Grinding dust must be kept out of a round well in the top of a robot's base, in which a neck of 107 mm radius turns. Two of these pieces together close the gap, and they go on after the neck is in place, with wider metal above and below it. From the neck's axis, the well's edge lies at 128.5 mm and the recesses of the base's bolts begin at 143 mm. For each piece the base has three M4 threads at a radius of 134.5 mm, at 34, 72 and 110° from the line on which the two meet. The turning body passes 26 mm above the base. Nothing loads the piece but dust and the odd hand; we need 300 a year.

A closed ring can't get past the wider metal on the neck, so each piece is half a ring that slides in from the side. It is flat, so it is laser-cut from 2.28 mm S235 sheet, then tumbled and painted.

The inner radius is 109 mm, 2 mm clear of the turning neck. Grinding dust is much finer than that, so bare covers would keep out chips but not the dust. Each therefore has a half ring of 3 mm felt, glued on top after painting, from a radius of 106 mm, where it wipes the neck, to 129.5 mm, 1.5 mm short of the screw heads. Its ends run 0.5 mm past the centre line, so the two felts overlap by 1 mm and press together over the joint, even if each cover sits 0.25 mm back in the play of its screws. The outer radius is 141 mm, which rests on 12.5 mm of the base and stays 2 mm short of the bolt recesses. The straight edge is cut 0.5 mm back from the centre line, so the two halves leave a 1 mm gap and never bind. Outside the felt this gap is open on top, and dust would creep along it under the felt and into the well, so there it is filled with silicone sealant once both covers are screwed down. A bead of the same sealant goes round the outer edge, as no screw holds the last 70° of each cover down on the base. In the model below, sheet and felt are one solid, as glued; the laser cuts the outline of its underside.

Three 4.5 mm holes match the threads. With a 4 mm screw head on it the cover stands 6.3 mm high, well under the 26 mm at which the body passes.

CAD program (CadQuery, mm):

```python
"""Well cover."""

import math
import cadquery as cq

PLATE = {"1/16": 1.52, "3/32": 2.28, "1/8": 3.04, "3/16": 4.76, "3/8": 9.53, "1/2": 12.7, "5/8": 15.88, "3/4": 19.05}
CLEARANCE = {3: 3.4, 4: 4.5, 5: 5.5, 6: 6.6, 8: 9, 10: 11, 12: 13.5}


def polar(r, angle, at=(0, 0)):
    return at[0] + r * math.cos(math.radians(angle)), at[1] + r * math.sin(math.radians(angle))


WELL_COVER_R = (109, 141)
WELL_COVER_GAP = 0.5  # from the centre line; outside the felt, silicone sealant fills the joint
FELT_R, FELT_T = (106, 129.5), 3  # wipes the neck, and ends short of the screw heads
WELL_COVER_HOLES = [polar(134.5, a) for a in (34, 72, 110)]


def half_ring(radii, level, thickness, gap):
    """The part of a flat ring that lies beyond y = gap."""
    inner, outer = radii
    half = (
        cq.Workplane("XY", origin=(0, gap, level))
        .box(2 * outer + 2, outer + 2, thickness, centered=(True, False, False))
    )
    return (
        cq.Workplane("XY", origin=(0, 0, level))
        .circle(outer)
        .circle(inner)
        .extrude(thickness)
        .intersect(half)
    )


cover = (
    half_ring(WELL_COVER_R, 0, PLATE["3/32"], WELL_COVER_GAP)
    .faces(">Z")
    .workplane(origin=(0, 0, 0))
    .pushPoints(WELL_COVER_HOLES)
    .hole(CLEARANCE[4])
)

# The felt is glued on after painting, and here fused to the cover; its ends press against the other cover's felt
felt = half_ring(FELT_R, PLATE["3/32"], FELT_T, -WELL_COVER_GAP)

result = cover.union(felt)
```
